Half of a link in a toy vehicle's track: 48 a vehicle, 2,400 a year. Datum: the seam between the halves, the line of the hinge pins, the track's middle; mm.
- Track 36 wide, pitch 15.32. The next link's pin, 7.2 across, lies 7.66 from the seam. A web along one side carries it over the middle, 8.9 to each side, so eyes can only go on with the hinge folded by 125°.
- The other half has a dovetail tongue along the seam. Before its corners are rounded by 0.5, it reaches 3.8 in, 1.7 to 5.6 above the pin line, with a 0.5 latch barb in the middle.
- Sprocket: 12 pockets on radius 29.6, 11.8 across from 13.2 outward, narrowing inward at 45°. A gear ring fills the middle, 6.8 to each side.
- Pull 8 N; pressed on the floor with 42 N; must grip carpet.
- Taken apart by thumb.

At 2,400 a year every extra part counts, so hinge, guide and grip are all in this one PLA print. It stands on its left edge: the eyes and the groove become unbroken beads that carry the pull. The price is a support under the right eye.

Two eyes, 11.2 mm across, sit at the track's edges, clear of the gear ring. Each tapers inward at 45° and so centres itself in the sprocket's pocket. The holes are 8 mm, giving 0.4 mm of play a side. They are set 0.3 mm toward the seam, so a pulled pin lies only 0.1 mm off its true place from the seam. The dovetail's play comes on top: pull opens the seam by 0.3 mm before the tongue's sloping flanks bear. A pulled link is thus 0.4 mm too long, more than the 0.3 mm an eye has to each side in its pocket. Whether the eyes still drop in under 8 N must be tried on a printed track.

The right eye has a gap on its inner side. The pin's web passes through it when the hinge is folded, and not when the track is in use.

The groove is 0.1 mm wider a side than the tongue's outline, with lead-ins at both ends and a notch for the latch. Fifteen spikes, 1.8 mm high, stand on the arched tread.

The part in CadQuery (millimetres):

```python
"""Track eye plate. Half of a link, drawn with the tread up (+Y) and Z to the right, in one piece across the track, with the dovetail's groove and both eyes."""

from math import cos, pi, radians, sin, sqrt, tan
import cadquery as cq

TRACK_W = 36
HINGE_FIT = 0.4
SMALL_LEAD_IN = 0.3
POCKETS = 12
PITCH_R = 29.6
LINK_PITCH = 2 * PITCH_R * sin(pi / POCKETS)
CHORD_R = PITCH_R * cos(pi / POCKETS)
PIN_R = 3.6
EYE_R = 5.6
EYE_SET = 0.3  # the hole is set back, to take up most of the hinge's play under pull
TREAD_R = 35.6  # the tread is arched round the sprocket
TREAD_L = 13.8
PLATE_IN = 0.5  # inner face of a link, from the line of its pins
EYE_FROM = 9.3  # from the middle of the track
EYE_CLOSED, EYE_FULL = 12.4, 13.5  # the eye's guide cone
SPIKE_R, SPIKE_TIP_R, SPIKE_H, SPIKE_PITCH = 1.5, 0.3, 1.8, 4.7
SPIKE_ROWS = ((-9, 8), (-3, 7), (3, 8), (9, 7))  # degrees round the tread, spikes
DOVETAIL = ((0.5, 4.8), (-3.9, 5.6, 0.5), (-2.4, 1.7, 0.5), (0.5, 2.6))  # joins the two halves of a link
DOVETAIL_FIT = 0.1  # the groove is this much wider a side
LATCH_BARB, LATCH_LAND, LATCH_REACH, LATCH_FIT = 0.5, 1, 2.35, 0.1
LATCH_HOLD = 55  # the angle of both faces of the barb to the push
LIP_R = 0.5
WEB_EDGE = 120  # degrees round the pin, where the web that carries it begins
HINGE_FOLD = 125  # from straight: only when folded so far do the two plates of a hinge slide together or apart
SEAM_BEVEL = 0.2
SIDES = (-1, 1)


def polar(radius, angle):
    return radius * cos(radians(angle)), radius * sin(radians(angle))


def turned(points):
    """A body of revolution about Z, from its half section of (radius, z)."""
    return cq.Workplane("XZ").polyline(points).close().revolve(360, (0, 0, 0), (0, 1, 0))


def bore(diameter, depth, lead=SMALL_LEAD_IN):
    """A hole down from z = 0 with a lead-in."""
    return turned([(0, 0), (diameter / 2 + lead, 0), (diameter / 2, -lead), (diameter / 2, -depth), (0, -depth)])


EYE_AT = (-LINK_PITCH / 2, 0)


def tread_plate():
    """The spiked half of a link's tread toward its eyes."""
    crown = TREAD_R - CHORD_R
    plate = (
        cq.Workplane("XY", origin=(0, -CHORD_R, 0))
        .circle(TREAD_R)
        .extrude(TRACK_W / 2, both=True)
        .intersect(
            cq.Workplane("XY", origin=(-TREAD_L / 2, PLATE_IN, -TRACK_W / 2))
            .box(TREAD_L / 2, TREAD_R, TRACK_W, centered=False)
        )
        .cut(
            cq.Workplane("XY", origin=(0, crown, 0))
            .polygon(4, 2 * SEAM_BEVEL)
            .extrude(TRACK_W / 2, both=True)
        )
    )
    spike = turned([(0, -0.3), (SPIKE_R, -0.3), (SPIKE_R, 0), (SPIKE_TIP_R, SPIKE_H), (0, SPIKE_H)]).val()
    for angle, count in SPIKE_ROWS:
        if angle > 0:
            x, y = polar(TREAD_R, 90 + angle)
            seat = cq.Plane(origin=(x, y - CHORD_R, 0), xDir=(0, 0, 1), normal=(*polar(1, 90 + angle), 0))
            plate = plate.union(
                cq.Workplane(seat)
                .rarray(SPIKE_PITCH, 1, count, 1)
                .eachpoint(lambda loc: spike.moved(loc), True)
            )
    return plate


def dovetail_groove(z, lead=0):
    """The groove's section at z; with a lead, that of its ends."""
    grow = DOVETAIL_FIT + lead
    section = (
        cq.Workplane("XY", origin=(0, 0, z))
        .polyline([p[:2] for p in DOVETAIL])
        .close()
        .offset2D(grow, "intersection")
        .val()
    )
    corners = [v for v in section.Vertices() if v.Center().x < 0]
    return section.fillet2D(DOVETAIL[1][2] + grow, corners)


def latch_barb(fit=0):
    """A ridge on the dovetail's inner flank, in the middle of the track; with a fit, its notch."""
    tip, root = cq.Vector(*DOVETAIL[-2][:2]), cq.Vector(*DOVETAIL[-1])
    land, height = LATCH_LAND / 2 + fit, LATCH_BARB + fit
    foot = land + 2 * height / tan(radians(LATCH_HOLD))
    return (
        cq.Workplane(cq.Plane(origin=root, xDir=(0, 0, 1), normal=tip - root))
        .polyline([(-land, -height), (land, -height), (foot, height), (-foot, height)])
        .close()
        .extrude(LATCH_REACH + fit)
    )


half, lead = TRACK_W / 2, SMALL_LEAD_IN

# the eyes: closed at the edge, with a guide cone; further in only their outer half
chord = sqrt(EYE_R**2 - PLATE_IN**2)
eyes = (
    cq.Workplane("XY", origin=(*EYE_AT, EYE_FROM))
    .moveTo(chord, PLATE_IN)
    .threePointArc((0, EYE_R), (-chord, PLATE_IN))
    .close()
    .extrude(half - EYE_FROM)
    .union(
        turned([(0, EYE_CLOSED), (EYE_R - EYE_FULL + EYE_CLOSED, EYE_CLOSED), (EYE_R, EYE_FULL), (EYE_R, half), (0, half)])
        .translate((*EYE_AT, 0))
    )
    .mirror("XY", union=True)
)
plate = (
    tread_plate()
    .union(eyes)
    .cut(bore(2 * (PIN_R + HINGE_FIT), TRACK_W).translate((EYE_AT[0] + EYE_SET, 0, half)))
)

# the right eye has a gap on its inner side, through which the pin's web passes while the hinge is folded
x, y = polar(SMALL_LEAD_IN, WEB_EDGE - 90)
dx, dy = polar(2 * EYE_R, WEB_EDGE)
gap = (
    cq.Workplane("XY", origin=(*EYE_AT, 0))
    .transformed(rotate=(0, 0, HINGE_FOLD))
    .polyline([(x, y), (x + dx, y + dy), (-2 * EYE_R, PLATE_IN - SMALL_LEAD_IN), (0, PLATE_IN - SMALL_LEAD_IN)])
    .close()
    .extrude(half)
)
plate = plate.cut(gap)

# groove, with a lead-in at both ends
plate = plate.cut(cq.Solid.extrudeLinear(dovetail_groove(-half), [], cq.Vector(0, 0, TRACK_W)))
# the two edges where the dovetail's flanks meet the seam
mouth = cq.selectors.BoxSelector((-0.01, DOVETAIL[-1][1] - LIP_R, -1), (0.01, DOVETAIL[0][1] + LIP_R, 1))
plate = plate.edges("|Z").edges(mouth).fillet(LIP_R)
for side in SIDES:
    plate = plate.cut(
        cq.Solid.makeLoft([dovetail_groove(side * (half - lead)), dovetail_groove(side * half, lead)], True)
    )

# notch for the latch
plate = plate.cut(latch_barb(LATCH_FIT))

result = plate
```
